The yoke is the floating body of a force head: it passes the blade's push, 250 N at most, up to a spring below a load cell. Origin on the roll axis, which runs front to back (y); z is up.

- Roll pin: 10 x 46, put in from the front, locked against turning.
- Roll lug on it: 36 wide, 16 thick in y (-8 to 8), up to z = 9.
- Squeegee bar under the lug, top at z = -20; it may roll 2.5° each way and must then be stopped by the yoke.
- Spring: 22 outside, from z = 13 to 39, inside a cup of 27 with a 33 brim, z = 27 to 30. The yoke must rise 9 around it, then land on the brim.
- A 4 mm cap at z = 30 hangs on the brim.
- Guide-pin bar under the rear, centred at y = 41.

Keep within x = ±29 and y = 56. 60 a year.

Nearly every face here is a stop or a seat, so the yoke is milled from one 6061 block, 46 x 72 x 49, rather than built up.

A slot 16.3 wide takes the lug between two cheeks. Both pin bores are reamed in line through them, 48 deep from the front. At 250 N each cheek, about 15 mm long, sees 0.8 MPa. An M4 set screw from the side locks the pin in the rear cheek.

The underside is at z = -19, 1 mm above the bar. With a half width of 23 that gap closes at 2.5°, so the yoke is its own roll stop.

From above, a 34.4 mm recess 12 deep takes the 3 mm brim and its 9 mm of travel; its floor is the landing. A 23 mm bore goes on to the spring's seat at z = 13. That leaves 3 mm over the slot, the thinnest place.

M4 threads on top hold the cap, M5 threads below the pin bar.

The model, in build123d:

```python
"""Yoke."""

from build123d import *

FLOAT = 9
ROLL_GAP = 1
HEAD_GAP = 1  # left round the head at both ends of the float, so that no force passes the cell
CELL_Z = 44
CELL_HUB = (16, 2)
BAR_TOP = -20
YOKE_CAP_T, YOKE_CAP_HOLES = 4, [(-14, 36), (14, 36)]
YOKE_W, YOKE_Y, YOKE_Z, YOKE_R = 46, (-23, 49), (BAR_TOP + ROLL_GAP, CELL_Z - HEAD_GAP - FLOAT - YOKE_CAP_T), 16
LUG = (36, 16, 29)
ROLL_PIN = (10, 46)
ROLL_SET_Y = 17
CUP_BORE = 23
CUP_BRIM = 33
CUP_T = 3
CUP_PLAY = 0.7
SPRING_Z = (13, CELL_Z - CELL_HUB[1] - CUP_T)
GUIDE_Y = 41
PIN_BAR_PITCH = 24
PITCH = {3: 0.5, 4: 0.7, 5: 0.8, 6: 1, 8: 1.25, 10: 1.5}
FREE = {3: 3.4, 4: 4.5, 5: 5.5, 6: 6.6, 8: 9}
LEAD_IN = 0.5
UP = (0, 0, 1)
DOWN = (0, 0, -1)
RIGHT = (1, 0, 0)
FRONT = (0, -1, 0)
HANGING = (Align.CENTER, Align.CENTER, Align.MAX)


def on_z(points, z):
    return [(x, y, z) for x, y in points]


def seats(points, way, within=Location()):
    """Places whose z axis points out of a face, as a screw's head does."""
    return [within * Plane(point, z_dir=way).location for point in points]


def outline(corners, radii=0):
    """A closed sketch through the corners, each rounded by its radius."""
    with BuildSketch() as sketch:
        with BuildLine():
            FilletPolyline(*corners, radius=radii, close=True)
        make_face()
    return sketch.sketch


def sweep_z(sketch, z0, z1, mode=Mode.ADD):
    """Extrudes an (x, y) sketch along z."""
    extrude(Plane.XY.offset(z0) * sketch, amount=z1 - z0, dir=UP, mode=mode)


def slab(x, y, z, mode=Mode.ADD):
    """A block between two values of x, of y and of z."""
    with Locations((sum(x) / 2, sum(y) / 2, sum(z) / 2)):
        Box(abs(x[1] - x[0]), abs(y[1] - y[0]), abs(z[1] - z[0]), mode=mode)


def both(size):
    return (-size / 2, size / 2)


def holes(points, way, d, depth):
    """Holes into the face that looks that way."""
    with Locations(*seats(points, way)):
        Cylinder(d / 2, depth, align=HANGING, mode=Mode.SUBTRACT)


def tapped(points, way, size, depth):
    """Blind threads, drilled three pitches deeper."""
    holes(points, way, size, depth)
    holes(points, way, size - PITCH[size], depth + 3 * PITCH[size])


def bored(points, way, d, depth):
    """Close holes with a lead-in."""
    holes(points, way, d, depth)
    with Locations(*seats(points, way)):
        Cone(d / 2, d / 2 + LEAD_IN, LEAD_IN, align=HANGING, mode=Mode.SUBTRACT)


def yoke_outline():
    front, back = YOKE_Y
    return outline([(-YOKE_W / 2, back), (-YOKE_W / 2, front), (YOKE_W / 2, front), (YOKE_W / 2, back)], [2, YOKE_R, YOKE_R, 2])


front, (bottom, top) = YOKE_Y[0], YOKE_Z
with BuildPart() as part:
    sweep_z(yoke_outline(), bottom, top)
    slab(both(YOKE_W), both(LUG[1] + 0.3), (bottom, bottom + LUG[2]), Mode.SUBTRACT)
    holes([(0, 0, top)], UP, CUP_BRIM + 2 * CUP_PLAY, CUP_T + FLOAT)
    holes([(0, 0, top)], UP, CUP_BORE, top - SPRING_Z[0])
    tapped(on_z(YOKE_CAP_HOLES, top), UP, 4, 10)
    bored([(0, front, 0)], FRONT, ROLL_PIN[0], ROLL_PIN[1] + 2)
    holes([(YOKE_W / 2, ROLL_SET_Y, 0)], RIGHT, 4, YOKE_W / 2)
    holes([(YOKE_W / 2, ROLL_SET_Y, 0)], RIGHT, FREE[4], 8)
    tapped([(x, GUIDE_Y, bottom) for x in both(PIN_BAR_PITCH)], DOWN, 5, 10)

result = part.part
```
